Fixed half of a drone's arm, joining the body to a folding hinge. Positions are measured along the arm from the end inside the body.

- Body socket: takes a 40 mm round from 0 to 64 mm; M5 screws enter from above and below at 10 and 54 mm, their tips reaching 17 mm from the axis
- A rubber collar seals the outside up to 74 mm
- Hinge socket: takes a 40 mm round from 175 mm to a shoulder at 227 mm; M3 screws enter from four sides at 186 and 214 mm; a 9 mm cable port lies on top at 200 mm
- Load: 147 N upward at 608 mm
- Motor leads with 16 × 8 mm plugs pass through
- Rain can enter at the hinge and must not collect
- 16,000 a year

Both sockets want a 40 mm round that ends at 227 mm, and the leads want it hollow, so this is a length of tube. The wall has to hold the screws by itself, because nuts inside would block the leads.

I choose 6061-T6 with a 3 mm wall. It gives an M5 thread nearly four turns and an M3 thread six, and the 34 mm bore ends exactly where the M5 tips do.

The worst section is at 54 mm, where two screw holes lie in the most stressed fibres. There 147 N × 554 mm = 81 N·m on 2,490 mm³ gives 33 MPa, far below the alloy's yield of about 270 MPa.

The tube is sawn, then drilled and tapped in a jig so that the holes match both sockets. A 3 mm drain goes through the underside at 80 mm, just outside the collar. Tumbling removes burrs that would cut the leads; anodising follows.

The part in FreeCAD (millimetres):

```python
"""Inner tube. x = 0 is the end in the body."""

import FreeCAD as App
import Part
from FreeCAD import Vector

HINGE_R = 318
ROOT_R = 80
ARM_D = 40
INNER_WALL = 3
ARM_BOLTS = (90, 134)
DRAIN_D = 3
TUBE_DRAIN_R = 160
TUBE_END_X = -11
SOCKET_SCREWS = (-52, -24)
PORT_X, PORT_D = -38, 9  # cable port on top of the socket
INNER_L = HINGE_R + TUBE_END_X - ROOT_R

X = Vector(1, 0, 0)
Y = Vector(0, 1, 0)
Z = Vector(0, 0, 1)

station = HINGE_R - ROOT_R
half = ARM_D / 2 + 1

tube = Part.makeCylinder(ARM_D / 2, INNER_L, Vector(0, 0, 0), X)
tube = tube.cut(Part.makeCylinder(ARM_D / 2 - INNER_WALL, INNER_L + 2, Vector(-1, 0, 0), X))

for r in ARM_BOLTS:  # M5
    tube = tube.cut(Part.makeCylinder(2.5, 2 * half, Vector(r - ROOT_R, 0, -half), Z))

tube = tube.cut(Part.makeCylinder(DRAIN_D / 2, ARM_D, Vector(TUBE_DRAIN_R - ROOT_R, 0, 0), -Z))

for x in SOCKET_SCREWS:  # M3
    tube = tube.cut(Part.makeCylinder(1.5, 2 * half, Vector(station + x, 0, -half), Z))
    tube = tube.cut(Part.makeCylinder(1.5, 2 * half, Vector(station + x, -half, 0), Y))

tube = tube.cut(Part.makeCylinder(PORT_D / 2, ARM_D, Vector(station + PORT_X, 0, 0), Z))

result = tube
Part.show(result)
```
